- Holds and covers the left bearing of a mower's flail rotor, at 3,600 rpm.
- Datum: outer face of the 4 mm deck plate; depths are measured inward.
- Bearing: sealed, self-aligning 2205 (25 x 52 x 18), between depths 5 and 23. The other end of the rotor is located, so this bearing must be free to move 2 mm either way.
- Plate: 66.2 mm hole, four M8 bolts on an 84 mm circle at 45 degrees.
- The rotor's tube, 71 mm inside, ends at depth 14 and turns with the shaft. A disc closes it at depth 29. Grass must not wind onto the bearing's seal.
- Load: 0.9 kN turning, if an end blade is lost.
- Outside the plate 60 mm is free.
- One a machine, 300 a year.

Grass winds onto any bare shaft, so the housing reaches into the rotating tube. Its 66 mm nose ends at depth 25.5: the tube overlaps it by 11.5 mm with a 2.5 mm gap all round, and 3.5 mm stay free to the disc.

- It is turned from aluminium bar. Nose, flange face and bearing seat come from one round shape, and 300 a year don't pay for a casting pattern.
- The 52 mm seat is blind and ends at depth 3, which leaves the bearing 2 mm outward. Inward nothing holds it.
- The wall round the bearing is 7 mm, ample for 0.9 kN.
- The flange is 104 mm across and 4 thick, with four 9 mm holes.
- The closed end needs no outer seal. Outside it carries a solid cone 18 mm high.

The part in OpenSCAD (millimetres):

```openscad
// Closed housing. Its bearing floats.

$fn = 192;
eps = 0.01;

CLEAR_M8 = 9;  // clearance hole
B2205 = [25, 33, 52, 18];
DECK_Y = 252;
DECK_T = 4;
GUARD_Y = DECK_Y + DECK_T;
SEAT_Y = 233;  // inner face of the rotor's bearings
HOUSING_D = 66;
HOUSING_PCD = 84;
HOUSING_T = 4;
HOUSING_FLANGE_D = 104;
HOUSING_BORE = 46;
HOUSING_NOSE = 25.5;
ROTOR_FLOAT = 2;  // of the left bearing, either way; the right one locates the rotor
HUB_Y = SEAT_Y + B2205[3];

BEARING_Z = [SEAT_Y - GUARD_Y, HUB_Y - GUARD_Y];  // the bearing's faces in a rotor housing

// z = 0 is the deck plate's outer face. inside: the section from the flange's face inward and down to the nose.
module rotor_housing(inside) {
    nose = HOUSING_D / 2;
    rim = HOUSING_FLANGE_D / 2;
    rotate_extrude()
        polygon(concat([
            [nose - 1, -HOUSING_NOSE],
            [nose, 1 - HOUSING_NOSE],
            [nose, 0],
            [rim, 0],
            [rim, HOUSING_T - 0.5],
            [rim - 0.5, HOUSING_T]
        ], inside));
}

bore = B2205[2] / 2;
clear = HOUSING_BORE / 2;
floor_z = BEARING_Z[1] + ROTOR_FLOAT;

difference() {
    rotor_housing([
        [27, HOUSING_T],
        [17, HOUSING_T + 18],
        [0, HOUSING_T + 18],
        [0, 0],
        [clear, 0],
        [clear, floor_z],
        [bore, floor_z],
        [bore, 0.6 - HOUSING_NOSE],
        [bore + 0.6, -HOUSING_NOSE]
    ]);
    for (a = [45 : 90 : 315])
        rotate([0, 0, a])
            translate([HOUSING_PCD / 2, 0, -eps])
                cylinder(d = CLEAR_M8, h = HOUSING_T + 2 * eps);
}
```
